This fixed cover closes the top of a 740 mm linear stage while a carriage travels beneath and around it. People lean on it: 200 N anywhere must not make it touch the carriage.

Coordinates: x from one end of the stage, y from the middle, z from the underside. The cover rests at z 70 on both end plates, which have M4 threads at x 6 and 734, y ±26, and on a pad at x 113 to 125, y ±30. The end plates' lips leave x 2 to 738 free. Between the lips, the end plates' seat ends at y ±32 and slopes down to z 64 at y ±42; from y 42 to 58 they are cut away down to z 53.5, on both sides.

The carriage's upper surface is at z 68.5 out to y ±34, then falls to z 67 at y ±42. It has grooves from y 42 to 50, open down to z 53.5, then a floor at z 63.5 out to its wings at y 59, on both sides. A tool plate passes at z 76. We build 600 a year.

Stiffness over the long free span, 609 mm from the pad to the far screws, decides the section. A flat 3 mm sheet 115 mm wide has I = 115 x 3³/12 = 260 mm⁴, far too little. The carriage's grooves leave room for depth, so two ribs, 5 mm thick at y ±46, hang down to z 55. They raise I to about 10,300 mm⁴. With the pad as a third support, 200 N at mid-span bends the cover about 0.7 mm; the gap is 1.5 mm. Edge loads also twist it and need a test.

Extruding 6063-T6 gives the ribs, sloping margins and edge lips in one pass. The piece is cut to 735.6 mm, 0.2 mm clear of each end lip, and anodised. It is 115 mm wide, 1.5 mm clear of each wing.

Recesses 1.2 mm deep, open to the ends, sink the button heads to z 74, so the tool plate clears them by 2 mm.

The part in FreeCAD (millimetres):

```python
"""Top cover."""

import math

import FreeCAD as App
import Part
from FreeCAD import Vector

LENGTH = 740
HEIGHT = 73
CLEAR = {3: 3.4, 4: 4.5, 5: 5.5, 6: 6.6}
COVER_W, COVER_FLAT, COVER_T = 115, 68, 3
COVER_EDGE_Z, COVER_LIP_Z, COVER_LIP_T = 69, 65, 2.5
GROOVES, GROOVE_PITCH, GROOVE_R, GROOVE_DEEP = 10, 6.5, 2.5, 0.5
COVER_SCREW_X, COVER_SCREW_Y = 6, 4 * GROOVE_PITCH
RECESS_W, RECESS_DEEP = 8.5, 1.2
STIFFENER_Y, STIFFENER_T, STIFFENER_Z = 46, 5, 55
COVER_SEAT = HEIGHT - COVER_T
LIP_T = 2
COVER_X0 = LIP_T + 0.2
SIDES = (-1, 1)


def blind(x, y, d, deep):
    """A hole down from the top at x, y."""
    return Part.makeCylinder(d / 2, deep, Vector(x, y, HEIGHT - deep))


def mirrored(half):
    """A whole outline of arcs from its half at y > 0."""
    return half + [[Vector(p.x, -p.y, p.z) for p in reversed(arc)] for arc in reversed(half)]


def corner(before, point, after, r):
    """Start, middle and end of the arc that rounds a corner."""
    a = (before - point).normalize()
    b = (after - point).normalize()
    angle = a.getAngle(b) / 2
    middle = (a + b).normalize()
    reach = r / math.tan(angle)
    return [point + a * reach, point + middle * (r / math.sin(angle) - r), point + b * reach]


def groove(y, r):
    """The three arcs of a groove with rounded rims, towards -y."""
    centre = Vector(COVER_X0, y, HEIGHT + GROOVE_R - GROOVE_DEEP)
    drop = GROOVE_R - GROOVE_DEEP + r
    reach = math.sqrt((GROOVE_R + r) ** 2 - drop ** 2)
    rim = centre + Vector(0, reach, -drop)
    inward = (centre - rim).normalize()
    start = rim + Vector(0, 0, r)
    middle = rim + (inward + Vector(0, 0, 1)).normalize() * r
    end = rim + inward * r
    first = [start, middle, end]
    last = [Vector(p.x, 2 * y - p.y, p.z) for p in reversed(first)]
    return [first, [end, centre - Vector(0, 0, GROOVE_R), last[0]], last]


def cover_section():
    edge, crease = COVER_W / 2, COVER_FLAT / 2
    fall = (HEIGHT - COVER_EDGE_Z) / (edge - crease)
    rib0, rib1, lip = STIFFENER_Y - STIFFENER_T / 2, STIFFENER_Y + STIFFENER_T / 2, edge - COVER_LIP_T
    under = {y: (y, COVER_SEAT - fall * (y - crease)) for y in (rib0, rib1, lip)}
    half = [(crease, COVER_SEAT), under[rib0], (rib0, STIFFENER_Z), (rib1, STIFFENER_Z), under[rib1], under[lip], (lip, COVER_LIP_Z),
            (edge, COVER_LIP_Z), (edge, COVER_EDGE_Z), (crease, HEIGHT)]
    radii = [20] + 7 * [0.6] + [2.5, 20]
    points = [Vector(COVER_X0, y, z) for y, z in [(-crease, COVER_SEAT)] + half + [(-crease, HEIGHT)]]
    arcs = [corner(points[i], points[i + 1], points[i + 2], r) for i, r in enumerate(radii)]
    for i in reversed(range(GROOVES // 2)):
        arcs += groove((i + 0.5) * GROOVE_PITCH, 1)
    arcs = mirrored(arcs)

    edges = []
    for arc, following in zip(arcs, arcs[1:] + arcs[:1]):
        edges.append(Part.Arc(*arc).toShape())
        if arc[2].distanceToPoint(following[0]) > 1e-6:
            edges.append(Part.LineSegment(arc[2], following[0]).toShape())
    return Part.Face(Part.Wire(edges))


def recess(x, y):
    """A slot along x, sunk into the top."""
    r, z = RECESS_W / 2, HEIGHT - RECESS_DEEP
    x0, x1 = x - COVER_SCREW_X, x + COVER_SCREW_X
    a, b = Vector(x0, y - r, z), Vector(x1, y - r, z)
    c, d = Vector(x1, y + r, z), Vector(x0, y + r, z)
    outline = Part.Wire([
        Part.LineSegment(a, b).toShape(),
        Part.Arc(b, Vector(x1 + r, y, z), c).toShape(),
        Part.LineSegment(c, d).toShape(),
        Part.Arc(d, Vector(x0 - r, y, z), a).toShape(),
    ])
    return Part.Face(outline).extrude(Vector(0, 0, RECESS_DEEP))


cover = cover_section().extrude(Vector(LENGTH - 2 * COVER_X0, 0, 0))
# head recesses, open to the ends
for x in (0, LENGTH):
    for s in SIDES:
        cover = cover.cut(recess(x, s * COVER_SCREW_Y))
for x in (COVER_SCREW_X, LENGTH - COVER_SCREW_X):
    for s in SIDES:
        cover = cover.cut(blind(x, s * COVER_SCREW_Y, CLEAR[4], COVER_T))

result = cover
Part.show(result)
```
